The front of a hydraulic cylinder needs a removable end that guides the 16 mm chromed rod, keeps its pressure seal in place and carries a wiper against dust. It screws into a 40 mm steel gland with an M26 x 1 thread; the seal's groove begins 8 mm behind the gland's face, and a 1.5 mm sheet-metal tab is clamped between that face and this part. The wiper presses into a seat 22 mm in diameter and 3 mm deep. Trapped oil at up to 120 bar pushes on the 24 mm seal with 3 kN, and side load from the rod stays below 100 N. Eight a year; students must be able to undo it with a spanner.

One piece can do all three jobs if its material is a good bearing for chrome. Cast iron is, so no separate bush is needed. It is turned from bar, reamed and blackened.

The threaded end is 9.3 mm long. Tab and gland together give 9.5 mm to the seal's groove, so the shoulder clamps the tab before the thread's end can reach the groove, and the seal has 0.2 mm of extra room. Over 7.3 mm of thread, 3 kN gives a shear stress of about 10 MPa.

The head is 31 mm in diameter and 8 mm long, with the wiper's seat in its front. Behind the seat the 16 mm bore guides the rod over 14.3 mm; 100 N on that area is 0.4 MPa. The rod is ground 0.06 mm smaller.

Two flats, 28 mm apart, take the spanner. A relief groove behind the shoulder lets it seat squarely.

The model, in FreeCAD:

```python
"""Large nose. z = 0 is the shoulder, which lies on the tab, 1.5 mm in front of the gland's face; +z points out of the cylinder."""

import FreeCAD as App
import Part
from FreeCAD import Vector

SIDES = (-1, 1)

# One bore of cylinder. All are diameters
ROD = 16
NOSE_THREAD = 26
NOSE = 31

RELIEF_W = 2
RELIEF_DEEP = 0.8
GLAND_L = 29
SEAL_Z = 15
SEAL_GROOVE = 6
NOSE_L = 8
WIPER_H = 3
WIPER_WALL = 3
TAB_T = 1.5


def spin(outline):
    """Revolves a closed outline of (radius, z) about z."""
    points = [Vector(0, r, z) for r, z in outline]
    section = Part.Face(Part.makePolygon(points + points[:1]))
    return section.revolve(Vector(0, 0, 0), Vector(0, 0, 1), 360)


def slab(xs, ys, zs):
    length, width, height = (abs(b - a) for a, b in (xs, ys, zs))
    return Part.makeBox(length, width, height, Vector(min(xs), min(ys), min(zs)))


NOSE_THREAD_L = GLAND_L + TAB_T - SEAL_Z - SEAL_GROOVE - 0.2

crest = NOSE_THREAD / 2
nose_outline = [
    (crest - 0.7, -NOSE_THREAD_L),
    (crest, 0.7 - NOSE_THREAD_L),
    (crest, -RELIEF_W),
    (crest - RELIEF_DEEP, -RELIEF_W),
    (crest - RELIEF_DEEP, 0),
    (NOSE / 2, 0),
    (NOSE / 2, NOSE_L - 1),
    (NOSE / 2 - 1, NOSE_L),
]

wiper = ROD / 2 + WIPER_WALL
nose_inside = [
    (wiper, NOSE_L),
    (wiper, NOSE_L - WIPER_H),
    (ROD / 2, NOSE_L - WIPER_H),
    (ROD / 2, -NOSE_THREAD_L),
]

nose_flat = NOSE / 2 - 1.5

piece = spin(nose_outline + nose_inside)
for s in SIDES:
    piece = piece.cut(slab((-NOSE, NOSE), (s * nose_flat, s * NOSE), (0, NOSE_L)))

result = piece.removeSplitter()
Part.show(result)
```
